The part holds a drone's motor on the end of a carbon arm tube, 40 mm outside. Datum: tube axis under the rotor axis; x outward, z up, mm.

- The tube ends at x = 41. The motor must stay upright on it.
- Motor: face at z = 24, four M4 screws from below on a 76 circle at 45 degrees, spigot 28 x 1.5. It draws cooling air from beneath.
- Speed controller: two M3 screws at (-48.5, ±22), z = 24. Its housing sits on the tube up to x = -53.5.
- Nozzle mount: face at z = -33, M3 screws at x = -29.5 and 7.5, y = ±12.
- Tip lamp: two 2.9 screws at x = 34, 35 degrees either side of the bottom.
- Packed, a catch lies under x = 29 to 41: top at z = -27, a barb up to z = -24.2 from y = -0.95 toward +y, a stop at y = -6. The part must hook there.
- Load: 140 N up, 5.2 N m about z. Spray chemicals. 1,200 a year.

Ring, motor platform, ears and foot share one cross-section, so I extrude it in 6061, saw it to 94 mm and mill the rest. Then it is anodised, since wet spray eats bare aluminium that touches carbon.

The ring has a 2 mm wall and is slit 1.5 mm wide underneath. Three M3 screws through the ears close it on the tube, which spreads the grip along it. A tapped hole at x = -33 takes a screw that enters the tube and keeps the motor upright.

The platform is 64 mm wide and 4 mm thick, with a recess for the motor's spigot. Two 38 x 11 mm slots let air up into the motor. Three windows in each flank save weight.

The foot, 33 mm wide, is kept only from x = -40 to 20. Beyond it the ears end at z = -26.7, just above the catch. At the outer end the ear on the +y side is cut back to z = -22.5, so the barb has room and hooks behind the other one.

The part in CadQuery (millimetres):

```python
"""Pod clamp."""

from math import sqrt
import cadquery as cq

CLEAR = {3: 3.4, 4: 4.5, 5: 5.5}  # clearance holes
PILOT_D = 2.4
TUBE_D = 40
TUBE_TIP = 41  # the outer tube ends this far beyond the rotor axis
PEG_X = -33
CLAMP_FROM, CLAMP_WALL, CLAMP_SLIT = -53, 2, 1.5
PLATFORM_W, PLATFORM_Z, PLATFORM_T = 64, 24, 4
EAR_W, FOOT_W, FOOT_Z, FOOT_T = 12, 33, -33, 4.5
FOOT_SPAN, HEEL_Z = (-40, 20), -26.7  # beyond the foot the ears are cut back to a heel
HEEL_RELIEF_Z, HEEL_RELIEF_W = -22.5, 10  # one ear further, so that the catch's barb hooks the other
CLAMP_SCREWS_X, CLAMP_SCREW_Z = (-36, -11, 15.5), -25
WINDOWS_X, WINDOW_W, WINDOW_H, WINDOW_Z, WINDOW_R = (-26, -4, 18), 13, 28, 4, 4.5
PLATFORM_VENT, PLATFORM_VENT_Y = (38, 11), 22  # under the motor's own vents
MOTOR_PCD = 76
REGISTER_D, REGISTER_H = 28, 1.5
ESC_X = -115
ESC_LUG_X = 66.5
ESC_LUG_Y = 22
LAMP_SCREW_X = 34
LAMP_SCREW_TURN = 35
STEM_X = -11
STEM_SCREWS = [(x, y) for x in (-18.5, 18.5) for y in (-12, 12)]
BOTH = (1, -1)

MOTOR_SCREWS = [(x * MOTOR_PCD / sqrt(8), y * MOTOR_PCD / sqrt(8)) for x in BOTH for y in BOTH]
ESC_LUG_SCREWS = [(ESC_X + ESC_LUG_X, side * ESC_LUG_Y) for side in BOTH]
FOOT_SCREWS = [(STEM_X + x, y) for x, y in STEM_SCREWS]

length, middle = TUBE_TIP - CLAMP_FROM, (TUBE_TIP + CLAMP_FROM) / 2

# The extrusion, still closed: ring, platform, ears and foot
clamp = (
    cq.Workplane("YZ", origin=(CLAMP_FROM, 0, 0))
    .circle(TUBE_D / 2 + CLAMP_WALL)
    .extrude(length)
    .moveTo(0, PLATFORM_Z - PLATFORM_T / 2)
    .rect(PLATFORM_W, PLATFORM_T)
    .extrude(length)
    .moveTo(0, PLATFORM_Z - 9 / 2)
    .rect(26, 9)
    .extrude(length)
    .moveTo(0, FOOT_Z + FOOT_T / 2)
    .rect(FOOT_W, FOOT_T)
    .extrude(length)
    .moveTo(0, FOOT_Z / 2)
    .rect(EAR_W, -FOOT_Z)
    .extrude(length)
    .moveTo(0, 0)
    .circle(TUBE_D / 2)
    .cutBlind(length)
)

slit = cq.Workplane("XY").box(length, CLAMP_SLIT, -FOOT_Z).translate((middle, 0, FOOT_Z / 2))
heels = (
    cq.Workplane("XY", origin=(0, 0, HEEL_Z))
    .pushPoints([(FOOT_SPAN[0] - length / 2, 0), (FOOT_SPAN[1] + length / 2, 0)])
    .rect(length, FOOT_W)
    .extrude(-10)
)
heel_relief = (
    cq.Workplane("XY", origin=(0, 0, HEEL_RELIEF_Z))
    .moveTo(FOOT_SPAN[1] + length / 2, HEEL_RELIEF_W / 2)
    .slot2D(length, HEEL_RELIEF_W)
    .extrude(HEEL_Z - HEEL_RELIEF_Z)
)
windows = (
    cq.Workplane("XZ")
    .pushPoints([(x, WINDOW_Z) for x in WINDOWS_X])
    .box(WINDOW_W, WINDOW_H, 2 * TUBE_D)
    .edges("|Y")
    .fillet(WINDOW_R)
)
clamp = clamp.cut(slit).cut(heels).cut(heel_relief).cut(windows)

platform = cq.Workplane("XY", origin=(0, 0, PLATFORM_Z))
vents = (
    platform.pushPoints([(0, PLATFORM_VENT_Y), (0, -PLATFORM_VENT_Y)])
    .slot2D(*PLATFORM_VENT)
    .extrude(-PLATFORM_T)
)
register = platform.circle(REGISTER_D / 2 + 0.05).extrude(-(REGISTER_H + 0.3))
clamp = clamp.cut(vents).cut(register)
for points, d in ((MOTOR_SCREWS, CLEAR[4]), (ESC_LUG_SCREWS, 3)):
    clamp = clamp.cut(platform.pushPoints(points).circle(d / 2).extrude(-PLATFORM_T))

clamp = clamp.cut(cq.Workplane("XY").moveTo(PEG_X, 0).circle(1.5).extrude(PLATFORM_Z))

for side in BOTH:
    lamp_screw = (
        cq.Workplane("XY")
        .cylinder(3 * CLAMP_WALL, PILOT_D / 2)
        .translate((LAMP_SCREW_X, 0, TUBE_D / 2 + CLAMP_WALL))
        .rotate((0, 0, 0), (1, 0, 0), 180 + side * LAMP_SCREW_TURN)
    )
    clamp = clamp.cut(lamp_screw)

clamp = clamp.cut(
    cq.Workplane("XY", origin=(0, 0, FOOT_Z)).pushPoints(FOOT_SCREWS).circle(1.5).extrude(FOOT_T)
)

for depth, d in ((-EAR_W / 2, CLEAR[3]), (EAR_W / 2, 3)):  # clear through one ear, tapped in the other
    clamp = clamp.cut(
        cq.Workplane("XZ")
        .pushPoints([(x, CLAMP_SCREW_Z) for x in CLAMP_SCREWS_X])
        .circle(d / 2)
        .extrude(depth)
    )

result = clamp
```
